This body joins the air cylinder and the jaw guide of a miniature two-jaw gripper, 1,500 a year, at most 30 mm thick, 65 mm high and 100 g. Measured down from the centre of its base face, a 25 mm bore circlip holds a sealed cover from 2.4 mm, a 23 mm piston works between 4.4 and 25.5 mm above a 17.8 mm spring seated at 33.9 mm, and a 10 mm press-fit rod bush ends by 38.9 mm, where two hardened jaws, together 15 mm wide and 17.6 mm high, slide 8 mm outward, each hooked over a 4.4 × 2.3 mm guide 4.5 mm further down. It takes 8 bar, 225 N of pull per jaw and 567 N outward at the mouth of a jaw wall, and accepts M4 screws at (15.1, 10.4) and (−15.1, −10.4) mm, 3 mm dowels at ±16 mm, two M5 hose fittings and 4 mm round switches. The fittings sit in the narrow face at x = −18.25 mm, at y = −4.2 mm, 7.5 mm down to open and 30 mm down to close. The body can also be mounted by its rear face (y = 13.5 mm), with two M3 screws from the front at x = ±12.5 mm and two 3 mm dowels at x = ±7.5 mm, all 35.3 mm down. For air without hoses it has four M3 ports, closed by plugs until they are used: two in the base at (14.5, 5.3) and (−14.5, −5.3) mm, and two in the rear face at x = 10 mm, 7.5 and 30 mm down.

Aluminium 6061-T6 keeps about 30 cm³ of metal at 81 g; steel would weigh 235 g. I mill it from bar, since the bore, channel and threads need cutting anyway, and hard anodise it so that the steel jaws and the piston can slide on it.

The body is 36.5 × 27 × 56.5 mm. That leaves 2 mm beside the 23 mm bore, where 8 bar gives 0.8 × 11.5 / 2 = 4.6 MPa. The circlip groove leaves only 0.4 mm, which I accept to stay thin.

The bore narrows in steps, with 20° cones leading into the 23.8 and 23 mm bores, and the opening airway ends in the 23.8 mm step, so the piston seal never rubs over a hole. The channel walls are 6 mm thick to carry the 567 N, and both mouths have a 0.3 mm lead-in for the jaws. Two C-slots in the narrow faces hold the switches, diagonally opposite each other.

CAD program (build123d, mm):

```python
"""Housing."""

import math
from build123d import *

LENGTH, WIDTH, HEIGHT = 36.5, 27, 56.5
CORNER_R, JAW_END_R = 1.5, 1
LEAD_IN = 0.3
SEAL_ANGLE = 20  # of every cone that a seal is pushed over
CHANNEL_W, CHANNEL_H = 15, 17.6
RIB_FOOT, RIB_H, RIB_W = 4.5, 4.4, 2.3
FLOOR_DEPTH = HEIGHT - CHANNEL_H
RECESS_D, RECESS_BREAK = 25, 0.1
CLIP_GROOVE_D, CLIP_GROOVE_W, CLIP_DEPTH = 26.2, 1.3, 1.2  # groove for DIN 472 25 x 1.2
RECESS_DEPTH, COVER_MOUTH_D = 3.4, 24.4  # the cover's shoulder
COVER_BORE_D, COVER_BORE_DEPTH = 23.8, 8.4  # H8; it runs on past the opening airways
BORE_D, BORE_DEPTH = 23, 31.5  # H7
SPRING_SEAT_D, SPRING_SEAT_DEPTH = 18.4, 33.9
BUSH_SEAT_D = 10  # H7
PITCH = {3: 0.5, 4: 0.7, 5: 0.8}
CORE = {d: d - p for d, p in PITCH.items()}
POINT = 140  # angle of the drills' points
BASE_SCREW, BASE_SCREW_X, BASE_SCREW_Y = 4, 15.1, 10.4
BASE_THREAD, BASE_DRILLED = 6, 8.1
DOWEL_D, DOWEL_X, DOWEL_BREAK = 3, 16, 0.1
DOWEL_HOLE, DOWEL_CORE, DOWEL_DRILLED = 3.5, 2.8, 4.1
CROSS_X, CROSS_DEPTH, CROSS_D, CROSS_BORE_D = 12.5, 35.3, 3.4, 6
CROSS_BORE = 7
REAR_DOWEL_X = 7.5
PORT, PORT_Y = 5, -4.2
PORT_THREAD, PORT_DRILLED = 4.2, 5.4
OPEN_DEPTH, CLOSE_DEPTH = 7.5, 30
AIRWAY_D, AIRWAY_SIDE, AIRWAY_REAR = 1.5, 9, 9.5
PLUG = 3
PLUG_X = 14.5
PLUG_Y = 5.3
PLUG_THREAD = 4
REAR_PORT_X, REAR_PORT_DRILLED = 10, 4.8
OPEN_DRILLED = 6.5  # the near base port drops into the opening port
UNDERCUT_D, UNDERCUT_W, UNDERCUT_OFFSET, UNDERCUT_DEPTH = 16, 2, 7, 27.5  # joins the far base port to the rod side
UNDERCUT_ANGLE = math.degrees(math.atan2(PLUG_Y, PLUG_X))
SENSOR_D, SENSOR_X, SENSOR_Y, SENSOR_MOUTH = 4.2, 15.7, 6, 3
SENSOR_DEPTHS = {-1: 33.2, 1: 31.5}  # by side: drilled, and ending short of the cross holes
SENSOR_MOUTH_DEPTH, SENSOR_MOUTH_CUT = 35, 2
DOWN = (Align.CENTER, Align.CENTER, Align.MAX)


def diagonal(x, y):
    """A place and its twin, half a turn about the cylinder's axis."""
    return [(x, y), (-x, -y)]


def on_side(y, depth):
    return Plane((-LENGTH / 2, y, -depth), z_dir=(-1, 0, 0))


def on_front(x, depth):
    return Plane((x, -WIDTH / 2, -depth), z_dir=(0, -1, 0))


def on_rear(x, depth):
    return Plane((x, WIDTH / 2, -depth), z_dir=(0, 1, 0))


def point_length(d):
    return d / 2 / math.tan(math.radians(POINT / 2))


def cone_length(wide, narrow):
    """Of the cone that leads a seal from one diameter to the other."""
    return (wide - narrow) / 2 / math.tan(math.radians(SEAL_ANGLE))


def seal_cone(wide, narrow):
    """A seal's lead-in, narrowing downward from each current location."""
    Cone(narrow / 2, wide / 2, cone_length(wide, narrow), align=DOWN, mode=Mode.SUBTRACT)


def bore(d, depth, lead_in=0):
    """A flat-bottomed hole at each current location."""
    Cylinder(d / 2, depth, align=DOWN, mode=Mode.SUBTRACT)
    if lead_in:
        Cone(d / 2, d / 2 + lead_in, lead_in, align=DOWN, mode=Mode.SUBTRACT)


def drill(d, depth):
    """A drilled hole, with its point, at each current location."""
    bore(d, depth)
    with Locations((0, 0, -depth)):
        Cone(0, d / 2, point_length(d), align=DOWN, mode=Mode.SUBTRACT)


def tap(d, thread, drilled):
    drill(CORE[d], drilled)
    bore(d, thread)


def channel_corners(wider=0):
    """The channel's section (y, z) in the housing, from the jaw end round to the jaw end."""
    wall, crest = CHANNEL_W / 2 + wider, CHANNEL_W / 2 - RIB_W + wider
    near, far = FLOOR_DEPTH + RIB_FOOT + wider, FLOOR_DEPTH + RIB_FOOT + RIB_H - wider
    side = [(wall, -HEIGHT - 1), (wall, -far), (crest, -far), (crest, -near), (wall, -near), (wall, wider - FLOOR_DEPTH)]
    return side + [(-y, z) for y, z in reversed(side)]


with BuildPart() as housing:
    Box(LENGTH, WIDTH, HEIGHT, align=DOWN)
    fillet(housing.edges().filter_by(Axis.Z), CORNER_R)
    fillet(housing.edges().group_by(Axis.Z)[0], JAW_END_R)

    # jaw channel, with a lead-in at both mouths
    with BuildSketch(Plane.YZ):
        Polygon(*channel_corners(), align=None)
    extrude(amount=LENGTH / 2, both=True, mode=Mode.SUBTRACT)
    for side in (-1, 1):
        for wider in (0, LEAD_IN):
            with BuildSketch(Plane.YZ.offset(side * (LENGTH / 2 - LEAD_IN + wider))):
                Polygon(*channel_corners(wider), align=None)
        loft(ruled=True, mode=Mode.SUBTRACT)

    # cylinder, from the cover's recess down to the seat of the guide bush
    bore(RECESS_D, RECESS_DEPTH, RECESS_BREAK)
    with Locations((0, 0, -CLIP_DEPTH)):
        bore(CLIP_GROOVE_D, CLIP_GROOVE_W)
    bore(COVER_BORE_D, COVER_BORE_DEPTH)
    with Locations((0, 0, -RECESS_DEPTH)):
        seal_cone(COVER_MOUTH_D, COVER_BORE_D)
    bore(BORE_D, BORE_DEPTH)
    with Locations((0, 0, -COVER_BORE_DEPTH)):
        seal_cone(COVER_BORE_D, BORE_D)
    with Locations((0, 0, -BORE_DEPTH)):
        bore(SPRING_SEAT_D, SPRING_SEAT_DEPTH - BORE_DEPTH, LEAD_IN)
    with Locations((0, 0, -SPRING_SEAT_DEPTH)):
        bore(BUSH_SEAT_D, FLOOR_DEPTH - SPRING_SEAT_DEPTH, LEAD_IN)

    # base face
    with Locations(*diagonal(BASE_SCREW_X, BASE_SCREW_Y)):
        tap(BASE_SCREW, BASE_THREAD, BASE_DRILLED)
    with Locations(*diagonal(DOWEL_X, 0)):
        drill(DOWEL_CORE, DOWEL_DRILLED)
        bore(DOWEL_D, DOWEL_HOLE, DOWEL_BREAK)
    with Locations((-PLUG_X, -PLUG_Y)):
        tap(PLUG, PLUG_THREAD, OPEN_DRILLED)
    with Locations((PLUG_X, PLUG_Y)):
        tap(PLUG, PLUG_THREAD, UNDERCUT_DEPTH)
    with Locations((0, 0, UNDERCUT_W - UNDERCUT_DEPTH)), PolarLocations(UNDERCUT_OFFSET, 1, UNDERCUT_ANGLE):
        bore(UNDERCUT_D, UNDERCUT_W)

    # sensor slots
    for side, depth in SENSOR_DEPTHS.items():
        with Locations((side * SENSOR_X, -side * SENSOR_Y)):
            drill(SENSOR_D, depth)
        with BuildSketch(Plane.YZ.offset(side * LENGTH / 2)):
            with Locations((-side * SENSOR_Y, 0)):
                SlotOverall(2 * SENSOR_MOUTH_DEPTH, SENSOR_MOUTH, rotation=90)
        extrude(amount=-side * SENSOR_MOUTH_CUT, mode=Mode.SUBTRACT)

    # main ports
    with Locations(on_side(PORT_Y, OPEN_DEPTH), on_side(PORT_Y, CLOSE_DEPTH)):
        bore(CORE[PORT], PORT_DRILLED)
        bore(PORT, PORT_THREAD)
        bore(AIRWAY_D, AIRWAY_SIDE)

    # counterbored cross holes
    with Locations(on_front(-CROSS_X, CROSS_DEPTH), on_front(CROSS_X, CROSS_DEPTH)):
        bore(CROSS_D, WIDTH)
        bore(CROSS_BORE_D, CROSS_BORE, DOWEL_BREAK)

    # rear face: dowel holes and spare ports
    with Locations(on_rear(-REAR_DOWEL_X, CROSS_DEPTH), on_rear(REAR_DOWEL_X, CROSS_DEPTH)):
        drill(DOWEL_CORE, DOWEL_DRILLED)
        bore(DOWEL_D, DOWEL_HOLE, DOWEL_BREAK)
    with Locations(on_rear(REAR_PORT_X, OPEN_DEPTH), on_rear(REAR_PORT_X, CLOSE_DEPTH)):
        tap(PLUG, PLUG_THREAD, REAR_PORT_DRILLED)
        bore(AIRWAY_D, AIRWAY_REAR)

result = housing.part
```
